A generator's lid swings up and back on four-bar hinges inside the enclosure. This is the long bar of the left hinge.

Positions are from its lower pivot:
- Upper pivot with the lid shut: 239 mm in front and 48 above. Open: 131 behind and 206 above.
- Both pivots are rivets with a shoulder 9 mm across and 3.06 long, between a flat steel bracket and a head of 14 mm. The brackets lie on the bar's left side at both ends.
- Lifting the lid by one corner can pull the bar with about 200 N.
- An open lid gets pushed sideways and should not sway much.
- It must turn freely after years in damp air.

Make 20,000 a year.

The two positions fix the length: √(239² + 48²) = 243.8 mm between pivots. The pull is small. Beside a pivot hole at least 10.8 x 2.66 mm of steel is left, so 200 N gives 7 MPa. Plain DC01 is enough, and sideways stiffness decides the shape.

A flat bar 20 mm wide and 2.66 thick has only 31 mm⁴ against sideways bending. I fold a flange along one edge, 17 mm wide overall, which raises that to about 2400. The flange points right, away from the brackets, which it would otherwise strike. It runs 6 mm past both pivots, so no flat stretch is left between them.

The holes are 9.15 mm for the 9 mm shoulders. The sheet leaves 0.4 mm of side play under the rivet heads, so the bar turns freely after zinc plating.

A progressive die pierces, trims, bends and parts it.

CAD program (OpenSCAD, mm):

```openscad
// Left stay.

$fn = 96;

GAUGE_12 = 2.66;
LID_SHUT_Y = 10;
LID_SHUT_Z = 722;
STAY_FOOT = [178, 724];
STAY_HEAD = [-71, 50];
HINGE_T = GAUGE_12;
LINK_W = 20;
RIVET_SHOULDER = 9;

STAY_SHUT = STAY_HEAD + [LID_SHUT_Y, LID_SHUT_Z];
STAY_L = norm(STAY_FOOT - STAY_SHUT);

length = STAY_L;
flange = 17;
half = LINK_W / 2;
corner_r = 4;
bend_r = 2.5;             // inside the bend
flange_z = half + 5.2;    // outer face of the flange
end = half - corner_r;    // flange runs this far past the rivets
eps = 0.01;

// Points of an arc about c, from angle a0 to a1.
function arc(c, r, a0, a1, n = 24) =
    [for (i = [0:n]) let (a = a0 + (a1 - a0) * i / n) c + r * [cos(a), sin(a)]];

// Flat bar with rounded corners, drawn in (y, z).
module bar() {
    rotate([90, 0, 90])
        linear_extrude(HINGE_T)
            hull()
                for (y = [-end, length + end], z = [-end, end])
                    translate([y, z]) circle(corner_r);
}

// The section of the bent sheet, drawn in (x, z).
module bent() {
    c = [HINGE_T + bend_r, flange_z - HINGE_T - bend_r];
    polygon(concat(
        [[0, half - 5]],
        arc(c, bend_r + HINGE_T, 180, 90),
        [[flange, flange_z], [flange, flange_z - HINGE_T]],
        arc(c, bend_r, 90, 180),
        [[HINGE_T, half - 5]]
    ));
}

difference() {
    union() {
        bar();
        translate([0, length + end, 0])
            rotate([90, 0, 0])
                linear_extrude(length + 2 * end)
                    bent();
    }
    // rivet holes
    for (y = [0, length])
        translate([-eps, y, 0])
            rotate([0, 90, 0])
                cylinder(d = RIVET_SHOULDER + 0.15, h = HINGE_T + 2 * eps);
}
```
